- Joins two neighbouring lithium-ion cells in series inside a wearable device's battery.
- The cells are 18.4 mm across and lie side by side, 18.6 mm between centres, one turned end for end. Their contact faces are level.
- The positive contact is a button 6.6 mm across. The can's rim, which has the other polarity, lies 1.2 mm below it.
- A plastic rib stands 0.45 mm beyond the contact faces.
- Current: about 1 A in walking, 15 A in peaks.
- It is joined to live cells by spot welding, and sees some damp.
- 900 a year.

The link has to bridge 18.6 mm, cover both contacts and stay thinner than 0.45 mm. I make it a flat strip of 0.3 mm DC01 steel, laser-cut, since 900 a year don't pay for a stamping tool. It gets 3 µm of nickel against rust before welding, because live cells can't go into a plating bath.

It is 25.6 mm long, which puts 3.5 mm beyond each cell's centre and just covers the 3.3 mm radius of the button. The width of 8 mm covers the button too. The corners have a 1.5 mm radius. Being flat, it passes 1.2 mm above the positive cell's rim. But if only air parted them there, a dent or a slip in welding would short the cell, which can burn someone. So before the link is welded on, the positive end gets a self-adhesive insulating ring of fish paper, 18 mm across and 0.2 mm thick, with an 8 mm hole for the button. That leaves 1 mm free under the link, which can stay flat. The ring is bought and sits on the cell, so I've asked the battery's designer to add one for each cell.

Steel conducts worse than nickel or copper, but the path is short: 0.13 µΩm x 18.6 mm / 2.4 mm² is about 1 mΩ. At 15 A that loses 15 mV and 0.2 W, and only in peaks.

The part in build123d (millimetres):

```python
"""Cell link."""

import functools
import math
from build123d import *

def all_round(*points):
    """A closed outline from its right half."""
    return [*points, *((-x, y) for x, y in reversed(points) if x)]


CELLS = [(y, z) for z in (12.2, 30.8) for y in (47.2, 65.8)]  # centres of the battery's four cells, seen along them
CELL_PITCH = CELLS[1][0] - CELLS[0][0]
TAB_T = 0.3
TAB_W = 8


def beyond(bends):
    """Where the flat that lies past these bends comes to be."""
    place = Location()
    for at, slant, angle, radius in bends:
        line, half, up = Location((at, 0, 0), (0, 0, slant)), radius * math.radians(abs(angle)) / 2, math.copysign(radius, angle)
        place = place * line * Pos(-half, 0, up) * Rot(0, -angle, 0) * Pos(-half, 0, -up) * line.inverse()
    return place


def outline(points, radius=0.0, plane=Plane.XY):
    """A polygon, with its corners rounded."""
    face = Face(Wire.make_polygon(points))
    face = face if face.normal_at().Z > 0 else Face(Wire.make_polygon(points[::-1]))
    return plane * (face.fillet_2d(radius, face.vertices()) if radius else face)


def prism(face, low, high):
    return Solid.extrude(Pos(0, 0, low) * face, (0, 0, high - low))


def curved(face, thickness, radius, up):
    """A flat that lies about x = 0, rolled up or down."""
    inner = radius - thickness / 2

    def seen(edge):
        points = [edge.position_at(k / 16) for k in range(17)]
        points = [Vector(inner * math.sin(p.X / radius), p.Y, -up) for p in points]
        upright = edge.geom_type == GeomType.LINE and min(abs(edge.tangent_at(0).X), abs(edge.tangent_at(0).Y)) < 1e-7
        return Edge.make_line(points[0], points[-1]) if upright else Edge.make_spline(points)

    wires = [Wire([seen(edge) for edge in wire.edges()]) for wire in (face.outer_wire(), *face.inner_wires())]
    axis = Axis((0, 0, up * radius), (0, 1, 0))
    drum = Face.revolve(Edge.make_line((0, -600, up * thickness / 2), (0, 600, up * thickness / 2)).rotate(axis, -80), 160, axis)
    return Solid.thicken(Face(wires[0], wires[1:]).project_to_shape(drum, (0, 0, up))[0], thickness, (0, 0, -up))


def folded(flat, thickness, bends):
    """A sheet about the flat as its middle, bent in turn along x."""
    strip = lambda start, end: Face.make_rect(end - start, 1000).moved(Pos((start + end) / 2, 0))
    within = lambda shape, window: [f for f in (shape & window or Compound([])).faces() if f.area > 0.01]
    parts, rest = [], Sketch(flat.faces())
    for k, (at, slant, angle, radius) in enumerate(bends):
        line, length = Location((at, 0, 0), (0, 0, slant)), radius * math.radians(abs(angle))
        place, up, count = beyond(bends[:k]), math.copysign(1, angle), math.ceil(abs(angle) / 100)
        parts += [place * prism(f, -thickness / 2, thickness / 2) for f in within(rest, line * strip(-1000, -length / 2))]
        for i in range(count):
            middle = length * ((i + 0.5) / count - 0.5)
            turned = line * Pos(-length / 2, 0, up * radius) * Rot(0, -angle * (i + 0.5) / count, 0) * Pos(0, 0, -up * radius)
            for f in within(rest, line * strip(middle - length / count / 2, middle + length / count / 2)):
                parts.append(place * turned * curved((line * Pos(middle, 0)).inverse() * f, thickness, radius, up))
        rest = Sketch(within(rest, line * strip(length / 2, 1000)))
    parts += [beyond(bends) * prism(f, -thickness / 2, thickness / 2) for f in rest.faces()]
    return parts[0].fuse(*parts[1:], tol=1e-3) if parts[1:] else parts[0]


def sheet_piece(flat, thickness, bends=()):
    with BuildPart() as piece:
        add(folded(flat, thickness, bends))
    return piece.part


def flat_cell_link():
    return outline(all_round((CELL_PITCH / 2 + 3.5, -TAB_W / 2), (CELL_PITCH / 2 + 3.5, TAB_W / 2)), 1.5)


@functools.cache
def make_cell_link():
    """Welded on only once an insulating ring, 18 x 8 x 0.2, lies on the positive cell's rim"""
    return sheet_piece(flat_cell_link(), TAB_T)


result = make_cell_link()
```
